Each bioreactor has two impellers, and this hub is the centre of one, so 600 are made a year. It slides on a 13.96 mm shaft and locks at any height with hand tools; three 5 mm round blade stalks leave it at mid-height, 120° apart, with full diameter from 9.5 mm off the shaft's axis outward and a 118° point on the inner end, and the blades' inner edges lie 17 mm from the hub's centre. If an impeller jams, the hub must pass the motor's full 0.5 N m, and it lives in culture, detergent and 121 °C steam.

A plain ring, 22 mm across and 12 mm high, is enough to join three stalks to a shaft. It is turned from 316L, so the stalks can be welded to it and the whole impeller electropolished. Its corners lie 12.3 mm from the centre, 4.7 mm inside the blades.

The sockets are 5.1 mm holes with an ordinary drill point. They locate each stalk for welding and stop about 1 mm short of the bore, so no crevice opens toward the shaft.

The 14 mm bore leaves 0.04 mm of play, which lets the hub slide without rocking much. Welding the stalks can draw the bore in by as much, so it is reamed to size afterwards.

One M4 set screw between two stalks locks it. The 4 mm wall takes a 4 mm screw that ends flush. At 1.2 N m it presses with 1.2 / (0.2 x 0.004) = 1,500 N. With friction of 0.1 at the tip and at the bore opposite, it holds 2 x 0.1 x 1,500 x 0.007 = 2.1 N m, four times the motor's torque.

CAD program (OpenSCAD, mm):

```openscad
// Impeller hub.

$fn = 96;

EDGE = 0.5;
PLAY = 0.1;  // of a stalk in its socket
DRILL_POINT = tan(31);
SHAFT_D = 14;
GRUB = [4, 0.7];
HUB_D = 22;
HUB_H = 12;
HUB_GRUB_AT = 60;
BLADES = 3;
STALK_D = 5;
SOCKET_D = STALK_D + PLAY;
SOCKET_R = 9.5;

BLADES_AT = [0 : 360 / BLADES : 359];

// A place whose z points away from the axis.
module radial(angle, radius = 0) {
    rotate([0, 0, angle])
        translate([radius, 0, 0])
            rotate([0, 90, 0])
                children();
}

// The bored hub with its four rims chamfered.
module ring() {
    ri = SHAFT_D / 2;
    ro = HUB_D / 2;
    h = HUB_H / 2;
    rotate_extrude()
        polygon([
            [ri + EDGE, -h], [ro - EDGE, -h],
            [ro, -h + EDGE], [ro, h - EDGE],
            [ro - EDGE, h], [ri + EDGE, h],
            [ri, h - EDGE], [ri, -h + EDGE]
        ]);
}

// A drilled socket, its full diameter starting at z = 0.
module socket() {
    r = SOCKET_D / 2;
    rotate_extrude()
        polygon([[0, -DRILL_POINT * r], [r, 0], [r, HUB_D], [0, HUB_D]]);
}

difference() {
    ring();
    for (a = BLADES_AT)
        radial(a, SOCKET_R) socket();
    radial(HUB_GRUB_AT) cylinder(d = GRUB[0], h = HUB_D);
}
```
